Please design the carrier that holds one wheel bearing in the side of a crane's wheel housing. The housing's side plate is 20 mm thick, with a bored seat of 140 mm and six M10 threads on a 165 mm circle. Measure depths inward from its outer face. The bearing is a sealed spherical roller type, 60 x 110 x 34 mm, and lies from 10 to 44 mm deep. The wheel's face begins at 60 mm. Outside the bearing goes a seal or cap, 90 mm in diameter and 10 mm wide; on one wheel a shaft passes through it. The bearing carries 15 kN radially. The housing is welded, so allow 0.5 mm of axial error at the bearing. The hall is dry and dusty. We need 400 a year.

The bearing lies mostly deeper than the 20 mm plate, so the carrier needs a long spigot. I turn it from C45 bar. Spigot and bearing seat are cut in the same set-up, which keeps them concentric.

The spigot is 139.88 mm in diameter and 45 mm long, so it slides into the 140 mm seat and covers the whole bearing. Its wall is 15 mm. The bearing seat is 109.96 mm, a press of 0.04 mm, and 35.5 mm deep. That puts its shoulder 9.5 mm below the plate's face, 0.5 mm clear of the bearing, for the housing's error. Pressure in the seat is only 15,000 / (110 x 34) = 4 MPa.

Beyond the shoulder, a 90 mm bore runs out to the face and takes either the seal or the cap. The rim is 190 mm across and 15 mm thick, with six 11 mm holes. The piece is blackened, since paint would spoil its seats.

The model, in CadQuery:

```python
"""Bearing flange. z = 0 is the spigot's inner end and z points outward; the side plate's outer face lies at z = 45."""

import cadquery as cq

CLEAR = {3: 3.4, 4: 4.5, 5: 5.5, 6: 6.6, 8: 9, 10: 11, 12: 14, 16: 18, 20: 22}  # ISO 273
WHEEL_BEARING = (60, 82, 110, 34)
SPIGOT_D = 140
SEAL_D = 90
FLANGE_OUTSIDE = [(SPIGOT_D - 0.12, 45), (190, 15)]
FLANGE_INSIDE = [(WHEEL_BEARING[2] - 0.04, 35.5), (SEAL_D, 24.5)]  # 0.5 deeper than the bearing needs, for the welded housing's tolerance
FLANGE_SCREWS = (165, 6, 30)  # circle diameter, count, start angle
EDGE = 1  # lead-in chamfer on each corner that stands out

(spigot_d, spigot), (rim_d, rim) = FLANGE_OUTSIDE
(seat_d, seat), (seal_d, _) = FLANGE_INSIDE
screw_circle, screw_count, screw_start = FLANGE_SCREWS

rim_disc = (
    cq.Workplane("XY", origin=(0, 0, spigot))
    .circle(rim_d / 2)
    .extrude(rim)
    .edges("%CIRCLE")
    .chamfer(EDGE)
)

flange = (
    cq.Workplane("XY")
    .circle(spigot_d / 2)
    .extrude(spigot)
    .edges("<Z")
    .chamfer(EDGE)
    .union(rim_disc)
)

# Bearing seat from the inner end, seal bore right through
flange = flange.faces("<Z").workplane(origin=(0, 0, 0)).cboreHole(seal_d, seat_d, seat)
flange = flange.edges("%CIRCLE").edges(cq.selectors.RadiusNthSelector(0)).chamfer(EDGE)
flange = flange.faces("<Z").edges(cq.selectors.RadiusNthSelector(0)).chamfer(EDGE)

result = (
    flange.faces(">Z")
    .workplane(origin=(0, 0, 0))
    .polarArray(screw_circle / 2, screw_start, 360, screw_count)
    .hole(CLEAR[10])
)
```
